- Cools a solid-state relay in the base of a tube heater and holds it upright in a fan's draught.
- Relay: back 60 wide and 45 high as mounted, its centre 50 above the floor. Two M4 screws, 47.6 apart on a level line, pass through 3 mm of its base.
- Heat: at most 10.9 A x about 1.2 V = 13 W.
- Datum: the relay's seat, an upright face. It looks toward a 120 mm fan, which stands about 50 in front of it, with its centre 80 above the floor.
- Tied wires run along the floor on the side away from the fan, from 49 behind the seat.
- The floor is 2 mm sheet, can be drilled to suit, and is reached from below.
- The relay should stay cool enough if the fan slows.
- Three per machine, 180 a year.

Thirteen watts need surface, and a section that is the same all the way up can be sawn from an extruded profile. I take 6063, which extrudes well and conducts heat well, 70 wide, 40 deep and cut 80 high. That covers the relay's back and stays clear of the wires.

Five grooves, 10.4 wide and 30 deep, leave six fins of 3 mm on a 10 mm back. Their outline is about 428 mm, so the surface is 428 x 80 = 0.034 m². At an assumed 25 W/m²K in the draught the sink runs 13 / (0.034 x 25) = 15 K above the air, to be tested. The fins point away from the fan, though, and the back shades them from it. If that leaves them only 10 W/m²K, the rise is 13 / (0.034 x 10) = 38 K, so the test needs the relay, sink and fan in their places. The fins stand upright, so warm air still rises between them if the fan slows.

The relay's M4 threads run through the back into a groove. The two threads for the floor are 40 apart and enter from below at the roots of fins. Under a groove, only 1 mm of metal would be left beside them.

CAD program (CadQuery, mm):

```python
"""Heat sink."""

import cadquery as cq

CORE = {3: 2.5, 4: 3.3, 5: 4.2, 6: 5}
SINK = (70, 80, 40)
RELAY_HOLES = 47.6
RELAY_Z = 50
SINK_BACK, SINK_THREAD, SINK_SCREWS, RELAY_SCREWS = 10, 11, [(-20, -7), (20, -7)], [(-RELAY_HOLES / 2, RELAY_Z), (RELAY_HOLES / 2, RELAY_Z)]


def blind_threads(d, depth, at, plane):
    """Tapped holes that enter a face on the plane; the core runs on past the thread."""
    threads = cq.Workplane(plane).pushPoints(at).circle(d / 2).extrude(depth)
    cores = cq.Workplane(plane).pushPoints(at).circle(CORE[d] / 2).extrude(depth + 3 * (d - CORE[d]))
    return threads.union(cores)


wide, high, deep = SINK
slots = (
    cq.Workplane("XY")
    .pushPoints([(13.4 * k, -deep) for k in range(-2, 3)])
    .slot2D(2 * (deep - SINK_BACK), 10.4, 90)
    .extrude(high)
)
relay_holes = cq.Workplane("XZ").pushPoints(RELAY_SCREWS).circle(4 / 2).extrude(deep / 2)

sink = (
    cq.Workplane("XY")
    .box(wide, deep, high, centered=(True, False, False))
    .translate((0, -deep, 0))
    .cut(slots)
    .cut(blind_threads(4, SINK_THREAD, SINK_SCREWS, "XY"))
    .cut(relay_holes)
)

result = sink
```
